Three power leads, 2.1 mm in diameter and 6.2 apart in a row, leave a motor through a window in its aluminium wall and must not chafe on the edge. The window is 18 × 5 with 2.2 corner radii, in a wall 2.5 thick at the middle and 3.2 at the window's ends; from the window's centre, a neighbour stands 3.6 to the rear on top of the wall, leaning in to 3.5 at 1 mm up, and another 3.0 to the rear below it. The inside of the motor runs near 100 °C, the piece is pushed in from above with the leads already in it, and 20,000 are needed a year.

The piece must give way when it is pushed in and then stay put in a hot motor, which points to silicone, pressed in a mould.

The body is 18.4 × 5.4 mm, so the window squeezes it by 0.2 mm on each side and friction holds it. It reaches 3 mm down, about the thickness of the wall, and a 0.4 mm chamfer helps it to enter. At 2.7 mm from the centre it still clears the lower neighbour by 0.3 mm.

A 1 mm flange overhangs the window by 0.7 mm all round and stops the bushing at the right depth. A wider one would soon touch the neighbour above, which is 0.3 mm away at the flange's top. Three straight 2.1 mm holes fit the leads and hold them at their pitch. The mould parts under the flange.

The part in CadQuery (millimetres):

```python
"""Lead bushing."""

import cadquery as cq

WINDOW_W, WINDOW_L, WINDOW_R = 18, 5, 2.2  # for the phase leads
BUSHING_L, BUSHING_FLANGE, BUSHING_LIP, BUSHING_GRIP = 3, 1, 0.7, 0.4
LEAD_D, LEAD_PITCH, LEAD_Y = 2.1, 6.2, 52.5
LEAD_AT = [(LEAD_PITCH * i, LEAD_Y) for i in (-1, 0, 1)]  # U, V, W: the inner ends of the three leads, LEAD_Y above the motor's axis; only their count is used here

flange = (
    cq.Workplane("XY")
    .rect(WINDOW_W + 2 * BUSHING_LIP, WINDOW_L + 2 * BUSHING_LIP)
    .extrude(BUSHING_FLANGE)
    .edges("|Z")
    .fillet(WINDOW_R + BUSHING_LIP)
)

bushing = (
    cq.Workplane("XY")
    .rect(WINDOW_W + BUSHING_GRIP, WINDOW_L + BUSHING_GRIP)
    .extrude(-BUSHING_L)
    .edges("|Z")
    .fillet(WINDOW_R + BUSHING_GRIP / 2)
    .faces("<Z")
    .edges()
    .chamfer(0.4)
    .union(flange)
    .faces(">Z")
    .workplane(origin=(0, 0, 0))
    .rarray(LEAD_PITCH, 1, len(LEAD_AT), 1)
    .hole(LEAD_D)
)

result = bushing
```
